Paste drips onto a machine's horizontal beam, whose rails and ball screw need a fixed shield while the carriage runs past. The shield passes through a channel in the carriage, 153 mm high and 22 mm deep. It is held only at its ends, by two upright plates 9.5 mm thick and 142.4 mm high, with their outer faces 1150 mm apart and M4 threads in their upper and lower edges, at mid-thickness and 7.7 mm behind the front edge. It mustn't touch the carriage, even when wiped with 10 N at mid-length, and must come off without taking the carriage apart. 120 a year.

Stiffness over 1.14 m decides the shape. A flat strip 148 mm high and 2.28 mm thick has an inertia of 146 mm⁴ and would bow about 10 mm under 10 N. With a 16 mm lip folded along each edge it has about 4,500 mm⁴, and bows 0.3 mm.

In the channel that leaves 5 mm in height and 6 mm in depth to share between the two sides, enough for paint and for setting the end plates.

The section is the same along its whole length, with nothing standing out. With four M4 screws removed, two in each lip, the cover slides out sideways through the carriage, over one of the end plates. That sets its height. At 147 mm it would jam: inside it would be 142.4 mm high, the same as the plates, and powder on the four meeting faces takes about 0.3 mm. At 148 mm it has about 0.7 mm to slide; the screws draw the lips onto the plates. The screws enter the end plates from above and below, so the front has no heads to catch paste.

It is laser-cut from DC01, folded twice and powder-coated.

The part in FreeCAD (millimetres):

```python
"""Beam cover. A strip through the carriage; with four screws out it slides off sideways, for which it is 1 mm higher inside than the end plates."""

import FreeCAD as App
import Part
from FreeCAD import Vector

CLEAR = {2: 2.4, 3: 3.4, 4: 4.5, 5: 5.5, 6: 6.6, 8: 9, 10: 11}
COVER_X, COVER_Y, COVER_Z, COVER_LIP = (-609, 541), 560, (937.5, 1085.5), 16  # blue beam cover, 0.5 clear of the end plates above and below
COVER_SHEET, COVER_END, COVER_SCREW_Y = 2.28, 9.53, COVER_Y + 10

COVER_END_X = (COVER_X[0] + COVER_END / 2, COVER_X[1] - COVER_END / 2)

(left, right), (low, top), lip = COVER_X, COVER_Z, COVER_Y + COVER_LIP


def block(inset, radius):
    """A block up to the lip, inset from the cover's outer faces, with its two long edges away from the lip rounded."""
    y = COVER_Y + inset
    box = Part.makeBox(right - left, lip - y, top - low - 2 * inset, Vector(left, y, low + inset))
    bends = [e for e in box.Edges
             if abs(e.CenterOfMass.y - y) < 0.01 and abs(e.Length - (right - left)) < 0.01]
    return box.makeFillet(radius, bends)


# Sheet bent at an inner radius of one thickness
cover = block(0, 2 * COVER_SHEET).cut(block(COVER_SHEET, COVER_SHEET))

for x in COVER_END_X:
    cover = cover.cut(Part.makeCylinder(CLEAR[4] / 2, top - low, Vector(x, COVER_SCREW_Y, low)))

result = cover.removeSplitter()
Part.show(result)
```
